One vacuum line has to serve four suction pads on a glass lifter. This part splits it. Datum: the middle of its seat.

- Five connections G1/4 for hose tails with 17 mm hexagons, 8 mm of thread and hose of 8 mm bore. One hose leaves upward, one downward and three to the left.
- The seat is a steel plate 100 mm tall with two M5 threads, 8 mm deep, at (-12, 38) and (12, -38).
- A frame tube stands 23 mm to the right of the datum. Glass can come within 55 mm of the seat.
- Vacuum of 0.7 bar, outdoors. The flow must not be throttled below the hose's bore.
- 120 a year.

Five ports on three sides suit a solid block with one gallery. It is milled from 6061 bar, which doesn't rust and taps cleanly, and drilled in a jig.

- **Gallery:** 9 mm, just over the hose's 8, drilled 90 mm deep from the top port. The bottom port meets its far end, so no hole needs a plug.
- **Side ports:** 24 mm apart. A 17 mm hexagon is 19.6 over its corners, which leaves 4.4 mm between neighbours.
- **Block:** 42 x 100 x 36 mm. It clears the frame tube by 2 mm and stays 19 mm from the glass.
- **Threads:** 11 mm deep for 8 mm of fitting.
- **Screws:** the two holes lie diagonally, each beside an end port, with 2.8 mm of wall to its thread. Counterbores 8 mm deep let M5 x 35 screws reach 7 mm into the seat. The thinnest wall, about 2 mm, lies between a counterbore and an end port's thread.

CAD program (CadQuery, mm):

```python
"""Manifold. One gallery from end to end, and three ports into it from the side."""

import cadquery as cq

THREAD = {"G1/4": (13.16, 1.337, 11.8)}  # G: ISO 228 pipe threads
MANIFOLD_W = 42
MANIFOLD_L = 100
MANIFOLD_T = 36
MANIFOLD_PORT_DEEP = 13
MANIFOLD_PITCH = 24
MANIFOLD_SCREWS, MANIFOLD_HOLE, MANIFOLD_SINK_D, MANIFOLD_SINK = ((-12, 38), (12, -38)), 5.5, 10, 8
X, Y, Z = cq.Vector(1, 0, 0), cq.Vector(0, 1, 0), cq.Vector(0, 0, 1)


def drilled(at, d, depth, along, tap=None, tap_depth=0):
    """One hole of a drilling plan, with its drill point and thread; along is horizontal."""
    r = d / 2
    wall = [(r, 0), (r, depth)]
    if tap:
        wall = [(tap / 2, 0), (tap / 2, tap_depth), (r, tap_depth), (r, depth)]
    plane = cq.Plane(origin=at, xDir=Z, normal=Z.cross(along))
    return (
        cq.Workplane(plane)
        .polyline([(0, 0), *wall, (0, depth + 0.6 * r)])
        .close()
        .revolve(360, (0, 0), (0, 1))
    )


def tapped(at, thread, depth, along, drill):
    major, pitch, core = THREAD[thread]
    return drilled(at, core, drill, along, tap=major, tap_depth=depth)


MANIFOLD_PORT_Z = MANIFOLD_T - MANIFOLD_PORT_DEEP
MANIFOLD_PORTS = [
    ((0, MANIFOLD_L / 2, MANIFOLD_PORT_Z), Y),
    *[((-MANIFOLD_W / 2, k * MANIFOLD_PITCH, MANIFOLD_PORT_Z), -X) for k in (1, 0, -1)],
    ((0, -MANIFOLD_L / 2, MANIFOLD_PORT_Z), -Y),
]
MANIFOLD_PLAN = [
    *[tapped(at, "G1/4", 11, -out, 14 if out.y else MANIFOLD_W / 2 - 1) for at, out in MANIFOLD_PORTS],
    drilled(MANIFOLD_PORTS[0][0], 9, MANIFOLD_L - 10, -Y),
]

manifold = cq.Workplane("XY").box(MANIFOLD_W, MANIFOLD_L, MANIFOLD_T, centered=(True, True, False))
for hole in MANIFOLD_PLAN:
    manifold = manifold.cut(hole)
manifold = (
    manifold.faces(">Z")
    .workplane(origin=(0, 0, MANIFOLD_T))
    .pushPoints(MANIFOLD_SCREWS)
    .cboreHole(MANIFOLD_HOLE, MANIFOLD_SINK_D, MANIFOLD_SINK)
)

result = manifold
```
